A robot gripper hangs from a short steel stub. This part joins the stub to the gripper's top plate, without play, and must not let go if a screw loosens.

- Datum: centre of the plate's top face, z up.
- Plate, 6 mm thick: a 20 mm centre hole, four M5 threads on a 31.5 mm circle, and a 5 mm dowel standing 4 mm proud on the same circle, midway between two threads.
- Other screws on the plate carry washers that come within 21.8 mm of the axis.
- Stub: 15.97 mm across, its lower end at z = 2 and its upper end at z = 27.5. The top 5 mm must stay free for the robot's disc. A 4 mm cross hole passes through it at z = 6.
- Load: 50 N downward, varying as the robot moves.
- Wet surroundings, rinsed daily; 1,500 a year.

Holding and centring are split between two features. A 4 mm spring pin through base and stub at z = 6 carries the load: 50 N on two sections of 8 mm² is about 3 MPa. The collar above it only takes out play.

The part is turned from 6061-T6 bar. Its 43 mm base clears the washers by 0.3 mm and hides a 40 mm pin completely. The collar is 35 mm across and ends at z = 22.5, which leaves the stub's top free. A 19.95 mm pilot centres the hub in the plate.

Two 1 mm saw cuts, one upright and one level just above the base, free a jaw that an M3 screw pulls in. Without the level cut the base would hold the jaw stiff. Open pockets seat the M5 screws 6.5 mm above the plate, so that 12 mm screws get 5.5 mm of thread. A 13 mm hole under the bore keeps water from standing beneath the stub. The finish is anodised.

The part in CadQuery (millimetres):

```python
"""Hub. The slit lies along +x, the clamp screw and the cross pin along y."""

import math
import cadquery as cq

M3 = 3
M3_CLEAR = 3.4
LEAD_IN = 0.3
REAM_STOCK, REAM_SHORT, DRILL_POINT = 0.2, 0.6, 140
HUB_SCREWS = 4
HUB_PCD = 31.5
PILOT_D, PILOT_LENGTH, PILOT_PLAY = 20, 4, 0.05
DOWEL_D = 5
DOWEL_PLAY = 0.05
DOWEL_HOLE_DEEP = 4.2
HUB_D, HUB_HEIGHT = 43, 12.5
COLLAR_D, COLLAR_TOP = 35, 22.5
HUB_SEAT, HUB_CLEAR, HUB_POCKET = 6.5, 5.5, 9.5
SLIT_ANGLE, SLIT_WIDTH = -45, 1
UNDERCUT_D, UNDERCUT_R, UNDERCUT_ANGLE, UNDERCUT_Z = 32, 22, -28, 12.7  # the saw cut that frees the jaw, from the slit
CLAMP_OFFSET, CLAMP_Z, CLAMP_SEAT, CLAMP_POCKET = 12.5, 18, 3.5, 6.4
HUB_DRAIN, HUB_CHAMFER = 13, 0.5
ROD_D = 16
ROD_SEAT = 2
CROSS_PIN_D = 4
CROSS_PIN_Z = 6


def tan(degrees):
    return math.tan(math.radians(degrees))


def blind_hole(plane, d, deep, lead=0, point=0):
    """A hole from a plane along its z: flat at the bottom or with a drill's point, with a lead-in."""
    mouth = [(d / 2 + lead, 0), (d / 2, lead)] if lead else [(d / 2, 0)]
    profile = [(0, 0), *mouth, (d / 2, deep), (0, deep + (d / 2 / tan(point / 2) if point else 0))]
    return (
        cq.Workplane(cq.Plane(plane.origin, plane.xDir, plane.yDir * -1))
        .polyline(profile).close()
        .revolve(360, (0, 0, 0), (0, 1, 0))
    )


def hub_outside():
    """(r, z) of the hub as turned, from the pilot to the top of the collar."""
    pilot, base, collar, c = (PILOT_D - PILOT_PLAY) / 2, HUB_D / 2, COLLAR_D / 2, HUB_CHAMFER
    return [(pilot - c, -PILOT_LENGTH), (pilot, c - PILOT_LENGTH), (pilot, 0), (base - c, 0), (base, c), (base, HUB_HEIGHT - c),
            (base - c, HUB_HEIGHT), (collar, HUB_HEIGHT), (collar, COLLAR_TOP - c), (collar - c, COLLAR_TOP)]


SLIT_BOTTOM = UNDERCUT_Z + SLIT_WIDTH / 2

bore, c = ROD_D / 2, HUB_CHAMFER
part = (
    cq.Workplane("XZ")
    .polyline([(HUB_DRAIN / 2, -PILOT_LENGTH), *hub_outside(), (bore + c, COLLAR_TOP), (bore, COLLAR_TOP - c),
               (bore, ROD_SEAT), (HUB_DRAIN / 2, ROD_SEAT)])
    .close()
    .revolve(360, (0, 0, 0), (0, 1, 0))
)

# Open pockets and holes for the four screws
part = part.cut(
    cq.Workplane("XY").workplane(offset=HUB_SEAT)
    .polarArray(HUB_PCD / 2 + HUB_POCKET / 2, SLIT_ANGLE, 360, HUB_SCREWS)
    .slot2D(2 * HUB_POCKET, HUB_POCKET)
    .extrude(COLLAR_TOP)
)
part = part.cut(
    cq.Workplane("XY")
    .polarArray(HUB_PCD / 2, SLIT_ANGLE, 360, HUB_SCREWS)
    .circle(HUB_CLEAR / 2)
    .extrude(HUB_SEAT)
)

# Dowel hole
under = cq.Plane((-HUB_PCD / 2, 0, 0), (1, 0, 0), (0, 0, 1))
part = part.cut(blind_hole(under, DOWEL_D + DOWEL_PLAY, DOWEL_HOLE_DEEP, LEAD_IN))
part = part.cut(blind_hole(under, DOWEL_D - REAM_STOCK, DOWEL_HOLE_DEEP + REAM_SHORT, point=DRILL_POINT))

# Saw cuts that make the collar a clamp
part = part.cut(
    cq.Workplane("XY").workplane(offset=UNDERCUT_Z)
    .polarArray(UNDERCUT_R, UNDERCUT_ANGLE, 360, 1)
    .circle(UNDERCUT_D / 2)
    .extrude(SLIT_WIDTH)
)
part = part.cut(
    cq.Workplane("XY").workplane(offset=SLIT_BOTTOM)
    .rect(COLLAR_D, SLIT_WIDTH, centered=(False, True))
    .extrude(COLLAR_TOP)
)

# Window, clearance hole and thread for the clamp screw
part = part.cut(
    cq.Workplane("XZ").workplane(offset=CLAMP_SEAT)
    .center(CLAMP_OFFSET + CLAMP_POCKET / 2, CLAMP_Z)
    .slot2D(2 * CLAMP_POCKET, CLAMP_POCKET)
    .extrude(COLLAR_D / 2)
)
for d, reach in ((M3_CLEAR, CLAMP_SEAT), (M3, -COLLAR_D / 2)):
    part = part.cut(cq.Workplane("XZ").center(CLAMP_OFFSET, CLAMP_Z).circle(d / 2).extrude(reach))

# Hole for the cross pin
side = cq.Plane((0, -HUB_D / 2 - 1, CROSS_PIN_Z), (0, 0, 1), (0, 1, 0))
part = part.cut(blind_hole(side, CROSS_PIN_D, HUB_D + 2, c + 1))

result = part
```
